This is the open-topped lower body of a small quadcopter. Datum: craft centre, ground at z = 0, nose toward -y.
- Four arm roots, 33 wide, drop in from above at 45° to the axes and stand at z = 22 on posts 6.7 long along the arm, their side rails 28.2 apart. M2.5 screws enter from below, 62 out and 12 to each side. A circuit board, screwed to the roots' tops at z = 58, ties the four together.
- The cover's rim above, at z = 58.3, has corners at (±26, -91), (±35.5, ±62.5), (±61, ±37) and (±26.5, 78), tips at y = -98 and 85, and flanks drawn in to x = ±49.
- A battery tray, 47.8 wide, slides in from the tail on z = 22, on side runners that hold its floor 1.5 higher, until its front is at y = -68.6. Its latches need forward-facing catches at y = 72.7, outside x = ±24.2, turned 9°.
- Four speed controllers, 7 x 30 x 20 high, stand beside the tray and need air.
- A 20 mm strap holds 300 g below.
- Landing: 30 N at each foot, 238 out at z = 0, in turn upward, inward along the arm and across it; 36 N from the battery, down, forward or aft.
- 2,000 a year.

Four roots, a sliding tray and cooling air all want openings, so this is a floor with pieces of wall. PC-ABS, injection moulded, gives them in one shot: floor 2 mm, walls 1.8.

The mould parts at the rim. The side windows, arm notches and tail opening are formed where its halves shut on each other, so the outer wall leans 3°. The windows start 1.2 above the floor and run up to the rim, which leaves the controllers in the open air. Three slots in the chin need the only slide.

Screws in clearance holes would let an arm shift, so two ribs, 2.5 high, cross each seat and fit the posts and rails with 0.12 a side. They have 8° of lead, so the arm finds its place.

Two guide walls, 48.4 apart at the floor, give the tray 0.3 a side. Jambs 1.8 thick form the catches, and two ribs in the nose back the tray's front. Two slots, 22 long, take the payload strap.

The model, in CadQuery:

```python
"""Lower body."""

import math
import cadquery as cq

ROTORS = {  # the arm's bearing from +x, the spin from above (1 anticlockwise), the blades' bearing at rest
    "rear left": (45, 1, -37),
    "rear right": (135, -1, 41),
    "front right": (225, 1, -47),
    "front left": (315, -1, 43),
}
BELLY_Z = 20
FLOOR_T = 2
DECK_Z = 58
FLOOR_Z = BELLY_Z + FLOOR_T
DRAFT, RIB_DRAFT, LEAD_DRAFT = 1, 0.6, 8
SLOPE = math.tan(math.radians(DRAFT))
ROOT_IN = 53
ROOT_OUT = 75
ROOT_HALF = 16.5
RAIL_T = 3
POST_X, POST_Y, POST_D = 62, 12, 9
NOSE = (-98, 26, -91)  # y of the tip; x, y of its corner
CORNERS = [(35.5, -62.5), (61, -37), (61, 37), (35.5, 62.5), (26.5, 78)]
BOWS = [0.6, 0, -12, 0, -0.5]
TAIL_Y, CORNER_R = 85, 3
WING_X = 66
CLEAR_D = 2.9
TUB_WALL, TUB_TOP, TUB_INSET = 1.8, DECK_Z - 0.2, 0.3
TUB_DRAFT = 3  # steel shuts on steel along this wall, in the windows and notches
CHIN = [(BELLY_Z, (-71, 25, -69)), (29, (-82, 24.5, -77)), (38, (-91.5, 24, -84.5)), (48, (-96.5, 25, -89)), (TUB_TOP, NOSE)]
CHIN_VENTS = [((9, 48.5), (15, 44.5)), ((-3.5, 44.5), (3.5, 44.5)), ((-15, 44.5), (-9, 48.5))]  # ends of the slots, seen from the front
VENT_W = 2.4
ARM_PLAY, SILL_H = 0.3, 1.2
SLEEVE_IN, SLEEVE_OUT, SLEEVE_POST_D = 44, 60, 3.4  # the walls along the arm roots that flank the side windows
APRON_HALF, APRON_TOP = 6.8, 37  # the wall between an arm's posts; the leads pass over it
KEY_H, KEY_PLAY = 2.5, 0.12  # two ribs across each arm's seat, which key it to the floor by its posts and rails
BAY_HALF, RIB_T = 24.2, 1.3  # the walls that guide the battery tray
BAY_WALL = [(-58, 32), (-46, 32), (-36, 42), (44, 42), (50, 48), (73.5, 48)]  # y, z of their upper edge
JAMB_Y = 72.7  # the faces that the tray's latches catch behind
STOP_X, STOP_TOP = 13, 42  # ribs that back the tray's front wall
STRAP_SLOT, PAYLOAD_SLOT_X = (3, 22), 16  # for 20 mm straps
BATTERY = (43, 132, 25)
BATTERY_Y = 2
END_GAP = 3
TRAY_END_T = 1.6
BATTERY_FRONT = BATTERY_Y - BATTERY[1] / 2
TRAY_FRONT = BATTERY_FRONT - END_GAP - TRAY_END_T
LATCH_TOE = 9
CAP_HALF = 16.5


def drafted(x0, x1, y0, y1, z0, z1, draft=DRAFT):
    """The oblong at z0, drawn to z1; it narrows on the way, or widens if the draft is negative."""
    length, width = x1 - x0, y1 - y0
    lean = 2 * abs(z1 - z0) * math.tan(math.radians(draft))
    return (
        cq.Workplane("XY", origin=((x0 + x1) / 2, (y0 + y1) / 2, z0))
        .rect(length, width)
        .workplane(offset=z1 - z0)
        .rect(length - lean, width - lean)
        .loft(ruled=True)
    )


def drafted_disc(d, x, y, z0, z1, draft=DRAFT):
    height = abs(z1 - z0)
    end = d / 2 - height * math.tan(math.radians(draft))
    return cq.Workplane(obj=cq.Solid.makeCone(d / 2, end, height, cq.Vector(x, y, z0), cq.Vector(0, 0, z1 - z0)))


def lengthwise(points, half=WING_X):
    """The outline of (y, z) points, drawn out to both sides of x = 0."""
    return cq.Workplane("YZ").polyline(points).close().extrude(half, both=True)


def heading(angle):
    return cq.Vector(math.cos(angle), math.sin(angle), 0)


def body_plan(z, inset=0, nose=NOSE, radius=CORNER_R):
    """The body's outline at height z: twelve arcs and lines with round corners, drawn in by inset."""
    half = [nose[1:], *CORNERS]
    corners = [cq.Vector(x, y, 0) for x, y in half + [(-x, y) for x, y in half[::-1]]]
    bows = [*BOWS, TAIL_Y - CORNERS[-1][1], *BOWS[::-1], nose[2] - nose[0]]
    ends, middles = [], []
    for a, b, bow in zip(corners, corners[1:] + corners[:1], bows):
        run = b - a
        out = math.atan2(run.y, run.x) - math.pi / 2
        turn = 2 * math.atan(2 * bow / run.Length)
        ends.append((heading(out - turn), heading(out + turn)))
        middles.append((a + b) * 0.5 + heading(out) * (bow - inset))
    corners = [p - (m + n) * (inset / (1 + m.dot(n))) for p, (_, m), (n, _) in zip(corners, ends[-1:] + ends, ends)]
    edges = [
        cq.Edge.makeThreePointArc(a, m, b) if bow else cq.Edge.makeLine(a, b)
        for a, m, b, bow in zip(corners, middles, corners[1:] + corners[:1], bows)
    ]
    face = cq.Face.makeFromWires(cq.Wire.assembleEdges(edges))
    return face.fillet2D(radius, face.Vertices()).outerWire().moved(cq.Location(cq.Vector(0, 0, z)))


def tub_form(wall=0):
    """The lower body as a solid, with its chin drawn back under the nose; with a wall, the room in it."""
    sections = []
    for k, (z, (tip, x, y)) in enumerate(CHIN):
        (z0, below), (z1, above) = CHIN[max(k - 1, 0)], CHIN[min(k + 1, len(CHIN) - 1)]
        back = wall * (math.hypot(1, (above[0] - below[0]) / (z1 - z0)) - 1)  # keeps the sloping chin's wall even
        inset = TUB_INSET + math.tan(math.radians(TUB_DRAFT)) * (TUB_TOP - z) + wall
        sections.append(body_plan(z, inset, (tip + back, x, y + back * 0.8), CORNER_R - wall))
    form = cq.Workplane(obj=cq.Solid.makeLoft(sections))
    if wall:
        form = form.cut(cq.Workplane("XY").box(4 * WING_X, 4 * TAIL_Y, FLOOR_Z, centered=(True, True, False)))
    return form


def behind_jamb(y, draft):
    """All that lies aft of a face through (BAY_HALF, y) which is square to the latches, from the top to the floor."""
    toe = math.radians(LATCH_TOE)
    shift = (TUB_TOP - FLOOR_Z) * math.tan(math.radians(draft)) / math.cos(toe)

    def plan(y):
        half = [*[(x, y + (x - BAY_HALF) * math.tan(toe)) for x in (CAP_HALF, WING_X)], (WING_X, 2 * TAIL_Y)]
        return half + [(-x, y) for x, y in half[::-1]]

    return (
        cq.Workplane("XY", origin=(0, 0, TUB_TOP))
        .polyline(plan(y))
        .close()
        .workplane(offset=FLOOR_Z - TUB_TOP)
        .polyline(plan(y + shift))
        .close()
        .loft(ruled=True)
    )


def strap_slot(x, y):
    """x is the edge that the strap bears on."""
    return (
        cq.Workplane("XY", origin=(x + math.copysign(STRAP_SLOT[0] / 2, x), y, BELLY_Z))
        .sketch()
        .rect(*STRAP_SLOT)
        .vertices()
        .fillet(1)
        .finalize()
        .extrude(FLOOR_T, taper=-DRAFT)
    )


def tub_room():
    """What is hollow in the lower body, with its notches, windows and holes."""
    top, notch, lean = TUB_TOP, ROOT_HALF + ARM_PLAY, SLOPE * (DECK_Z - FLOOR_Z)
    post, rails = (POST_D - 1) / 2 - lean + KEY_PLAY, ROOT_HALF - RAIL_T + lean - KEY_PLAY
    room = tub_form(TUB_WALL)
    room = room.union(drafted(-2 * WING_X, 2 * WING_X, CORNERS[1][1], CORNERS[2][1], FLOOR_Z + SILL_H, top, -DRAFT))  # the side windows
    for bearing, _, _ in ROTORS.values():
        turn = ((0, 0, 0), (0, 0, 1), bearing)
        side = -math.copysign(1, math.sin(math.radians(2 * bearing)))
        room = room.union(drafted(ROOT_IN - 3, 2 * POST_X, -notch, notch, top, FLOOR_Z).rotate(*turn))
        sleeve, sleeve_half = side * (notch + TUB_WALL / 2 - 0.4), (TUB_WALL - 0.7) / 2
        room = room.cut(drafted(SLEEVE_IN, SLEEVE_OUT, sleeve - sleeve_half, sleeve + sleeve_half, top, FLOOR_Z, -RIB_DRAFT).rotate(*turn))
        room = room.cut(drafted_disc(SLEEVE_POST_D - 0.8, SLEEVE_IN, sleeve, top, FLOOR_Z, -RIB_DRAFT).rotate(*turn))
        room = room.cut(drafted(POST_X - RIB_T / 2, POST_X + RIB_T / 2, -APRON_HALF, APRON_HALF, APRON_TOP, FLOOR_Z, -RIB_DRAFT).rotate(*turn))
        for x0, x1 in ((POST_X - post - TUB_WALL, POST_X - post), (POST_X + post, ROOT_OUT)):  # the keys
            room = room.cut(drafted(x0, x1, -rails, rails, FLOOR_Z, FLOOR_Z + KEY_H, LEAD_DRAFT).rotate(*turn))
        for y in (POST_Y, -POST_Y):
            room = room.union(drafted_disc(CLEAR_D, POST_X, y, BELLY_Z, FLOOR_Z, -DRAFT).rotate(*turn))
    (front, _), (back, _) = BAY_WALL[0], BAY_WALL[-1]
    guides = drafted(-BAY_HALF - RIB_T - 0.4, BAY_HALF + RIB_T + 0.4, front, back, FLOOR_Z, top, RIB_DRAFT)
    room = room.cut(guides.intersect(lengthwise([(front, FLOOR_Z), *BAY_WALL, (back, FLOOR_Z)])))
    room = room.cut(behind_jamb(JAMB_Y, -RIB_DRAFT))  # the jambs
    room = room.union(drafted(-BAY_HALF, BAY_HALF, front - 1, 2 * TAIL_Y, FLOOR_Z, top, -RIB_DRAFT))  # the tray's way
    room = room.union(behind_jamb(JAMB_Y + TUB_WALL, RIB_DRAFT))  # behind the jambs only the floor goes on
    stop_half = (RIB_T + 0.4) / 2
    for side in (1, -1):
        x = side * STOP_X
        room = room.cut(drafted(x - stop_half, x + stop_half, NOSE[0], TRAY_FRONT - 0.1, FLOOR_Z, STOP_TOP, RIB_DRAFT))
        room = room.union(strap_slot(side * PAYLOAD_SLOT_X, 0))
    return room


def chin_vents():
    vents = cq.Workplane(cq.Plane(origin=(0, NOSE[0], 0), xDir=(-1, 0, 0), normal=(0, 1, 0)))
    for a, b in CHIN_VENTS:
        angle = math.degrees(math.atan2(b[1] - a[1], b[0] - a[0]))
        vents = vents.moveTo((a[0] + b[0]) / 2, (a[1] + b[1]) / 2).slot2D(math.dist(a, b) + VENT_W, VENT_W, angle)
    return vents.extrude(12, taper=DRAFT)


def make_lower_body():
    return tub_form().cut(tub_room()).cut(chin_vents())


result = make_lower_body()
```
